If vibration ever lifts a drone's arm lock lever, this catch has to stop it. Positions are (out, up) from the arm tube's axis, with the lever shut.
- It turns on a 3 mm pin at (34.5, 39.5), in a slot 6.4 wide in the lever.
- It holds under a fixed lip whose edge is at 37 out and whose underside is at 26.
- A spring pushes up on it at (24.2, 43) with 3 N, rising to 5.
- The slot's end stops it at 30.5 out when caught. It can swing 15 degrees to free.
- The lever's top is about 49 high at 28 out. A gloved thumb must find and press the catch there.
- It must snap in by itself as the lever shuts, and be easy to see.
- Spray and grit; 1600 a year.

Every function lies in one plane, so this is a profile cut from 6 mm plate, with 0.4 play in the slot. A laser cuts 6061 of that thickness cleanly, and the pin hole is drilled to 3.1 afterwards.

The tooth reaches 2.5 under the lip, with 0.5 play below it. It sits 14 under the pin, so 15 degrees moves it 3.6 and clears the lip. It also lies just outboard of the pin: if the lever lifts, the lip's push turns the tooth further in.

Below the tooth the edge slopes away, so the lip pushes the pawl aside as the lever comes down. The spring then snaps it back.

The upper arm ends in a button 5 to 8 mm proud of the lever, on the spring's side of the pin, so pressing it frees the tooth. The part is dyed red in anodising to be seen.

The part in build123d (millimetres):

```python
"""Safety pawl. It lies flat: x is out and y is up from the arm tube's axis (Y and Z in the names below), and z runs through its thickness. It snaps under the jaw's lip; its red button stands proud until the thumb frees it."""

from collections import namedtuple
from build123d import *

PITCH = {3: 0.5, 4: 0.7, 5: 0.8, 6: 1, 8: 1.25}
LIP_Y, LIP_Z, PAWL_BITE, PAWL_PLAY = 37, 26, 2.5, 0.5  # the safety pawl hooks under this lip of the jaw
PAWL_PIVOT = (34.5, 39.5)
PAWL_T = 6
PAWL_PIN_D = 3
PAWL_BACK = 30.5
PAWL_ARM_Z = 43
PAWL_SLOT = (21.5, 44.5)
Drilled = namedtuple("Drilled", "at along d depth kind sink", defaults=("plain", 0))  # kind: plain, shallow, reamed, tapped, blind (tapped)
DOWN = (0, 0, -1)


def facing(at, way):
    """A place whose z points that way."""
    return Plane(origin=at, z_dir=way).location


def outline(points):
    """A face through corners (x, y) or (x, y, radius)."""
    if sum(a[0] * b[1] - b[0] * a[1] for a, b in zip(points, [*points[1:], points[0]])) < 0:
        points = points[::-1]
    with BuildSketch() as s:
        Polygon(*[p[:2] for p in points], align=None)
        blend(s, *[p for p in points if len(p) > 2])
    return s.sketch


def blend(sketch, *corners):
    """Rounds the sketch's corners nearest to each (x, y, radius)."""
    for x, y, radius in corners:
        fillet(sketch.vertices().sort_by_distance((x, y, 0))[0], radius)


def turned(profile):
    """A body of revolution about z from corners (radius, z)."""
    with BuildPart() as p:
        with BuildSketch(Plane.XZ):
            add(outline(profile))
        revolve(axis=Axis.Z)
    return p.part


def drill(holes):
    """Cuts drilled, reamed and tapped holes; a blind thread has three pitches of core hole under it."""
    cutters = []
    for hole in holes:
        r, mouth, foot = hole.d / 2, [(hole.d / 2, 0)], [(0, hole.depth)]
        if hole.sink:
            mouth = [(hole.sink / 2, 0), (r, hole.sink / 2 - r)]
        if hole.kind == "blind":
            core, deep = r - PITCH[hole.d] / 2, hole.depth + 3 * PITCH[hole.d]
            foot = [(core, hole.depth), (core, deep), (0, deep)]
        cutters.append(facing(hole.at, hole.along) * turned([(0, 0), *mouth, (r, hole.depth), *foot]))
    add(cutters, mode=Mode.SUBTRACT)


PAWL_HOLE = Drilled((*PAWL_PIVOT, PAWL_T), DOWN, PAWL_PIN_D + 0.1, PAWL_T)

tip, tooth, throat = LIP_Y - PAWL_BITE, LIP_Z - PAWL_PLAY, LIP_Y + 0.4
with BuildPart() as p:
    with BuildSketch():
        add(outline([(PAWL_SLOT[0], PAWL_ARM_Z), (PAWL_BACK, PAWL_ARM_Z, 0.5), (PAWL_BACK, 33), (throat, 32, 0.5), (throat, tooth, 0.3), (tip, tooth), (tip, tooth - 0.8),
                     (38.5, 18.5, 1), (42, 18.5, 1), (42, 36, 3), (38.5, 44, 3), (31, 55, 2), (25, 56, 1.5)]))
    extrude(amount=PAWL_T)
    drill([PAWL_HOLE])

result = p.part
```
